- The foremost cross member under a robot's 2 mm steel deck, which is welded on top of it.
- Datum: the rail's middle; x runs across the robot.
- Two side rails, 25 mm square tube, butt against its rear face at x ±177 and are welded there. Two short rails do the same at x ±60. All have their tops level with it.
- A body skirt hangs below on two M6 cap screws at x ±148, driven from above through 11 mm holes in the deck. Their heads, 10 mm wide and 6 mm high, must end up below the deck.
- The skirt and the deck frame are both welded parts, and may be 0.7 mm out of place.
- Worst load: the whole 80 kg payload at 2 g, 1570 N, at the middle.
- Indoor use; 200 a year.

The neighbours are 25 mm square tubes, so the same section gives flush tops and full butt joints. The rail is sawn from 25 x 25 x 1.5 mm steel tube. If the short rails gave no help, 1570 N in the middle of the 354 mm between the side rails would make 139 N m; over 1005 mm³ that is 138 MPa, under the 235 MPa of this steel.

The length is 384 mm. It passes the side rails' outer faces by 2.5 mm at each end, which leaves a ledge for the weld.

The hollow section also hides the screws. At each skirt point the upper wall has an 11 mm hole that lets the head drop in, and the lower wall a 7.5 mm hole for the shank. The head bears on the lower wall, inside the tube. The 1.5 mm of play round an M6 shank takes up the scatter of the two weldments.

The part in CadQuery (millimetres):

```python
"""Front rail. A screw's head drops through the upper wall and bears on the lower one."""

import cadquery as cq

RAIL = 25
RAIL_WALL = 1.5
RAIL_R = 2
END_RAIL_L = 384
DRIVER_HOLE, RAIL_HOLE, PAYLOAD_X = 11, 7.5, 148  # the rails' holes take up the scatter of two weldments


def tube(size, wall, radius, length):
    """Square tube along z, about its middle."""
    bore = size - 2 * wall
    inside = cq.Workplane("XY").box(bore, bore, length).edges("|Z").fillet(radius - wall)
    return cq.Workplane("XY").box(size, size, length).edges("|Z").fillet(radius).cut(inside)


length, screws = END_RAIL_L, [PAYLOAD_X, -PAYLOAD_X]

result = (
    tube(RAIL, RAIL_WALL, RAIL_R, length)
    .rotate((0, 0, 0), (0, 1, 0), 90)
    .faces(">Z")
    .workplane(origin=(0, 0, 0))
    .pushPoints([(x, 0) for x in screws])
    .cboreHole(RAIL_HOLE, DRIVER_HOLE, RAIL / 2)
)
```
